One piece must turn a piston's 4 mm stroke into equal movement of three gripper jaws, both outward and inward. Set z = 0 at its lower end, with the jaws closed.

It runs in an 18 mm bore, interrupted by three 12 mm jaw slots at 90, 210 and 330°. A floor at z = 4.5 stops it, and a fixed cap lies at z = -4.2. The floor is 2.5 mm thick and has a sealed 7.2 mm hole.

Above it the piston has a pilot 7 mm wide and 2.5 mm deep, ending at z = 13.5. An M3 screw comes down 5.9 mm from there, and air must not leak along it.

Each jaw has a head 6 mm wide and 2.52 mm thick, leaning outward 33° from the axis, its front 2.7 mm from the axis at z = 0. A 3.2 mm web and 2.6 mm deep grooves lie behind it.

Forces at 8 bar: 493 N down, 462 N up. Centring depends on this piece. Make 1,500 a year.

Centring depends on three slopes agreeing, so I cut all three in one piece of 16MnCr5 and keep the rod on it as well. It is turned, its T-slots are milled on the slope, and it is then case hardened and ground.

The head is 4.5 mm high: the 8.7 mm between floor and cap, less 4 mm of travel, leaves 0.2 mm free. Its 17.96 mm rim is the guide.

Each slot is 6.3 mm wide and 2.6 mm deep. The floor pushes the jaw out. Two lips, 3.4 mm apart, hook behind the jaw's head and pull it in. The gap flares where the lips end.

The rod is 6.98 mm, with a relief at its root for the grinding wheel. Its M3 drilling stops 1 mm above the head, so the slotted part keeps a solid core. A seat in the rod's end, 5.5 mm wide and 0.75 mm deep, squeezes a 1 mm O-ring cord by 25% and shuts the leak along the screw.

CAD program (FreeCAD, mm):

```python
"""Wedge hook."""

from math import cos, radians, sin, tan
import FreeCAD as App
import Part
from FreeCAD import Vector

JAW_ANGLES = (90, 210, 330)
EDGE = 0.25  # chamfer on machined edges
ENTRY = 0.3  # lead-in where one piece enters another
TAP_SINK = 0.1  # chamfer at the mouth of a thread
STROKE = 4
SLOPE = 33  # of the wedge, from the axis
RATIO = tan(radians(SLOPE))
ROD_D = 7
PROUD = 0.8  # the jaws' finger faces stand out of the housing's face, from which ROOM_DEPTH is measured
ROOM_D, ROOM_DEPTH = 18, 9.2  # guides the wedge's rim over the whole stroke
FLOOR_T = 2.5
WEDGE_PLAY, WEDGE_H = 0.04, 4.5  # the housing's coat and the limits leave 0.015 to 0.035 of play
WEDGE_D = ROOM_D - WEDGE_PLAY
WEDGE_Z = PROUD + ROOM_DEPTH - WEDGE_H
ROD_PLAY, PILOT_DEPTH = 0.02, 2.5  # in the piston's pilot
ROD_RELIEF_W, ROD_RELIEF_D = 0.6, 6.6  # for the grinding wheel
ROD_L = FLOOR_T + STROKE + PILOT_DEPTH
ROD_THREAD, ROD_CORE_D, ROD_THREAD_DEPTH, ROD_DRILL_DEPTH = 3, 2.5, 7, 8
SCREW_SEAL_D, SCREW_SEAL_DEPTH = 5.5, 0.75  # in the rod's end: shuts the way through the piston's screw hole
RAMP_R = 2.6  # the slots' floors at the small end
HEAD_SLOT_W, HEAD_SLOT_T, HOOK_GAP, HOOK_T = 6.3, 2.6, 3.4, 2.5
HOOK_END = 5.8  # up the slope, where the hooks end in a land


def ramp(angle):
    """The floor of a wedge slot: it faces the jaw, and its y axis climbs the slope."""
    out = Vector(cos(radians(angle)), sin(radians(angle)), 0)
    x_dir = Vector(-out.y, out.x, 0)
    z_dir = out * cos(radians(SLOPE)) - Vector(0, 0, sin(radians(SLOPE)))
    return App.Placement(out * RAMP_R, App.Rotation(x_dir, z_dir.cross(x_dir), z_dir, "ZXY"))


def ramp_x(z, above=0):
    """Radius, at height z above a closed jaw's finger face, of the slope that lies `above` the slot's floor.

    The wedge's lower end lies at WEDGE_Z on this scale."""
    return RAMP_R + (z - WEDGE_Z) * RATIO + above / cos(radians(SLOPE))


def polygon_face(points):
    """Face inside a closed outline."""
    return Part.Face(Part.makePolygon(points + points[:1]))


head, rod, top = WEDGE_D / 2, (ROD_D - ROD_PLAY) / 2, WEDGE_H + ROD_L
ramps, small = [ramp(a) for a in JAW_ANGLES], ramp_x(WEDGE_Z, HEAD_SLOT_T + HOOK_T)
seal_z = top - SCREW_SEAL_DEPTH
profile = [
    (0, 0), (small, 0), (head, (head - small) / RATIO), (head, WEDGE_H - ENTRY), (head - ENTRY, WEDGE_H),
    (ROD_RELIEF_D / 2, WEDGE_H), (ROD_RELIEF_D / 2, WEDGE_H + ROD_RELIEF_W), (rod, WEDGE_H + ROD_RELIEF_W),
    (rod, top - 2 * EDGE), (rod - EDGE, top),
    # Seal seat and threaded hole in the rod's end
    (SCREW_SEAL_D / 2, top), (SCREW_SEAL_D / 2, seal_z), (ROD_THREAD / 2 + TAP_SINK, seal_z),
    (ROD_THREAD / 2, seal_z - TAP_SINK), (ROD_THREAD / 2, top - ROD_THREAD_DEPTH),
    (ROD_CORE_D / 2, top - ROD_THREAD_DEPTH), (ROD_CORE_D / 2, top - ROD_DRILL_DEPTH), (0, top - ROD_DRILL_DEPTH),
]
wedge = polygon_face([Vector(x, 0, z) for x, z in profile]).revolve(Vector(0, 0, 0), Vector(0, 0, 1), 360)

# Three sloping T-slots, whose lips are the hooks; the gap between them flares at their ends
land_z = HEAD_SLOT_T - EDGE
land = polygon_face([Vector(x, y, land_z) for x, y in (
    (-HOOK_GAP / 2, HOOK_END - ENTRY), (HOOK_GAP / 2, HOOK_END - ENTRY),
    (HOOK_GAP / 2 + ENTRY, HOOK_END), (WEDGE_D / 2, HOOK_END),
    (WEDGE_D / 2, HOOK_END + WEDGE_H), (-WEDGE_D / 2, HOOK_END + WEDGE_H),
    (-WEDGE_D / 2, HOOK_END), (-HOOK_GAP / 2 - ENTRY, HOOK_END),
)]).extrude(Vector(0, 0, head))
gap = Part.makeBox(HOOK_GAP, WEDGE_D, head, Vector(-HOOK_GAP / 2, -WEDGE_D / 2, 0))
head_slot = Part.makeBox(HEAD_SLOT_W, WEDGE_D, HEAD_SLOT_T, Vector(-HEAD_SLOT_W / 2, -WEDGE_D / 2, 0))
for floor in ramps:
    for cutter in (land, gap, head_slot):
        wedge = wedge.cut(cutter.transformed(floor.toMatrix()))

result = wedge.removeSplitter()
Part.show(result)
```
